- Fixed axle for the middle gear in the drive case of a rock cutter.
- Datum: the middle of the case. Its two walls are 25 mm thick, with inner faces 50 mm either side and 90 mm bores.
- The gear turns on two roller bearings of 90 mm bore and 40 mm width, whose centres lie 28 mm either side.
- Tooth forces from both neighbouring gears add up to 134 kN in one steady direction.
- A keeper on one outer wall holds the axle with two M12 screws, 34 mm apart about its axis.
- Runs in oil; the wall bores are sealed with compound.
- The axle goes in last, through walls and bearings already in line.
- Yearly need: 10.

The axle stands still and the load keeps its direction, so the bearings' inner rings can have a sliding fit. That is what allows it to go in last. I grind it to 89.97 mm, 0.03 mm under the bores: enough to push through by hand, and close enough for the sealing compound to fill.

Each wall takes 67 kN at its middle, 62.5 mm out, and each bearing puts in the same 28 mm out. The moment is 67 × 34.5 = 2.3 kNm, which gives 32 N/mm² on this diameter. Strength is ample because the bearings fix the size. I still use quenched and tempered 42CrMo4, as it resists dents from the hard inner rings. Nothing slides on the surface in service, so it needs no hardening.

The part is turned from bar, 150 mm long to end flush with the outer walls, with 2 mm chamfers to lead it through. Two M12 threads in one end take the keeper, and a puller when the case is stripped.

CAD program (FreeCAD, mm):

```python
"""Idler gear pin, from its tapped end at z = 0 down; the middle of the case is at z = -75."""

import FreeCAD as App
import Part
from FreeCAD import Vector

PITCH = {4: 0.7, 6: 1, 8: 1.25, 10: 1.5, 12: 1.75, 16: 2, 20: 2.5, 24: 3}
FLAG_SPREAD = 17
CASE_Y = (50, 75)
IDLER_PLAY = 0.03
SHAFT = (100, 90)


def tapped(d, depth, point):
    """A blind thread down from z = 0."""
    x, y = point
    core, end = (d - PITCH[d]) / 2, depth + 3 * PITCH[d]
    thread = Part.makeCylinder(d / 2, depth, Vector(x, y, -depth))
    drill = Part.makeCylinder(core, end - depth, Vector(x, y, -end))
    tip = Part.makeCone(0, core, 0.6 * core, Vector(x, y, -end - 0.6 * core))
    return thread.multiFuse([drill, tip]).removeSplitter()


FLAG_BOLTS = [(0, FLAG_SPREAD), (0, -FLAG_SPREAD)]

d = SHAFT[1]
length = 2 * CASE_Y[1]
play = IDLER_PLAY

p = Part.makeCylinder((d - play) / 2, length, Vector(0, 0, -length))
p = p.makeChamfer(2, [e for e in p.Edges if isinstance(e.Curve, Part.Circle)])
for point in FLAG_BOLTS:
    p = p.cut(tapped(12, 22, point))

result = p
Part.show(result)
```
